- Leads four 0.8 mm braided lines in a prosthetic forearm to the two rear pulleys, below the front pulleys.
- Datum: x along the arm to the fingers, y from the forearm's middle to the thumb side, z up from the roll axis.
- Lines arrive from x = −170 at z = 13.5, y = 15, 33, −30.5 and −11.2. They go on to pulleys at x = −266.7, y = ±17, wound at radius 8 to 10 and z = 15.8.
- Undersides of the front pulleys: z = 14.4.
- Carried by a post: top z = 10.5, centre x = −232.6, 6.6 mm along x, 8 mm wide, with a pilot for one 2.9 mm screw from above.
- Free room along x: −236.2 to −226.1.
- A line pulls with up to 108 N and presses sideways with about 15 N. It runs to and fro at each grip.
- Air up to 72 °C; 20 needed a year.

One bar on the post serves all four lines: 76 mm wide, 10 mm high and 6.6 mm thick, as deep as the post. The eyes sit at y = ±11.2 and ±30.5, between the lines' arrival and the pulleys, so each line turns by only a few degrees. At z = 13.5 a line in the middle of its eye would pass 0.5 mm under the front pulleys. A taut line is drawn up toward z = 15.8, though, and can lie 0.6 mm higher in its eye, so it could rub on them. The eyes therefore sit at z = 13, which leaves at least 0.4 mm. The bar reaches down to z = 10, to keep 1 mm of wall under the eyes' mouths, and a notch 0.5 mm deep takes the top of the post.

The rear pulleys must change before they are strung, which is asked of their designer. Their lower flange reaches out to radius 14 and up to z = 15.3, and a rising line comes to that rim about 0.6 mm too low, so the edge would saw the braid. From radius 10 outward, both sides of the flange must slope down by 1 mm. The front pulleys, so far the same print, must stay flat: sloped, they would reach down to z = 13.4 and rub on the lines.

A braid would saw on a sharp edge. Each eye is therefore an hourglass, 2 mm at its waist, with a 6 mm radius that opens to 4 mm at both faces.

A single screw would let the bar swing, so two cheeks reach 2.5 mm down beside the post, with 0.15 mm of play each.

ABS stands the heat. The bar is printed lying on its side, which puts the eyes upright and keeps them round without support.

CAD program (build123d, mm):

```python
"""Rear guide. A bar on the bed's post; it leads the rear pulleys' lines under the front pulleys."""

import math
from build123d import *

ADD = Mode.ADD
CUT = Mode.SUBTRACT
GLUE_GAP = 0.15  # a side, between cheek and post
LEAD = 0.4
CLEAR = 3.2
REAR_GUIDE_X, REAR_GUIDE_T, REAR_GUIDE_HALF = -232.6, 6.6, 38
LOW_EYES_Z = 13  # a taut line lies up to 0.6 higher, and still clears the front pulleys
POST_TOP = 10.5
EYE_D = 2
EYE_ROUND = 6
REAR_EYES_Y = (11.2, 30.5)


def block(xs, ys, zs, mode=ADD, at=Location()):
    with Locations(at * Pos(sum(xs) / 2, sum(ys) / 2, sum(zs) / 2)):
        Box(*(abs(b - a) for a, b in (xs, ys, zs)), mode=mode)


def turned(start, along, steps, mode=ADD):
    """A round feature from its steps (distance along the axis, diameter)."""
    across = Plane(origin=start, z_dir=along).x_dir
    with BuildSketch(Plane(origin=start, x_dir=along, z_dir=across)) as profile:
        Polygon((steps[0][0], 0), *((s, d / 2) for s, d in steps), (steps[-1][0], 0), align=None)
    revolve(profile.sketch, Axis(start, along), mode=mode)


def hole(mouth, along, d, depth, lead=LEAD):
    """A hole with a chamfered mouth."""
    turned(mouth, along, ((-0.2, d + 2 * lead + 0.4), (lead, d), (depth, d)), CUT)


REAR_GUIDE_Z = (LOW_EYES_Z - 3, LOW_EYES_Z + 7)


def eye(x0, x1, y, z):
    """A hole for one line along x, shaped like an hourglass, so that the line meets no edge."""
    half = (x1 - x0) / 2
    mouth = EYE_D / 2 + EYE_ROUND - math.sqrt(EYE_ROUND**2 - half**2)
    with BuildSketch(Plane.XY.offset(z).shift_origin((x0 + half, y, z))) as profile:
        with BuildLine():
            Polyline((-half, mouth), (-half, 0), (half, 0), (half, mouth))
            ThreePointArc((half, mouth), (0, EYE_D / 2), (-half, mouth))
        make_face()
    revolve(profile.sketch, Axis((0, y, z), (1, 0, 0)), mode=CUT)


x0, x1 = REAR_GUIDE_X - REAR_GUIDE_T / 2, REAR_GUIDE_X + REAR_GUIDE_T / 2
with BuildPart() as guide:
    block((x0, x1), (-REAR_GUIDE_HALF, REAR_GUIDE_HALF), (REAR_GUIDE_Z[0], REAR_GUIDE_Z[1]))
    fillet(guide.edges().filter_by(Axis.X), 2)
    block((x0, x1), (-4 - GLUE_GAP, 4 + GLUE_GAP), (POST_TOP - 2.5, POST_TOP), CUT)  # notch for the post's top
    for hand in (1, -1):
        block((x0, x1), (hand * (4 + GLUE_GAP), hand * 6.5), (POST_TOP - 2.5, REAR_GUIDE_Z[0]))  # cheeks that grip the post
        for y in REAR_EYES_Y:
            eye(x0, x1, hand * y, LOW_EYES_Z)
    hole((REAR_GUIDE_X, 0, REAR_GUIDE_Z[1]), (0, 0, -1), CLEAR, 11, 0.2)

result = guide.part
```
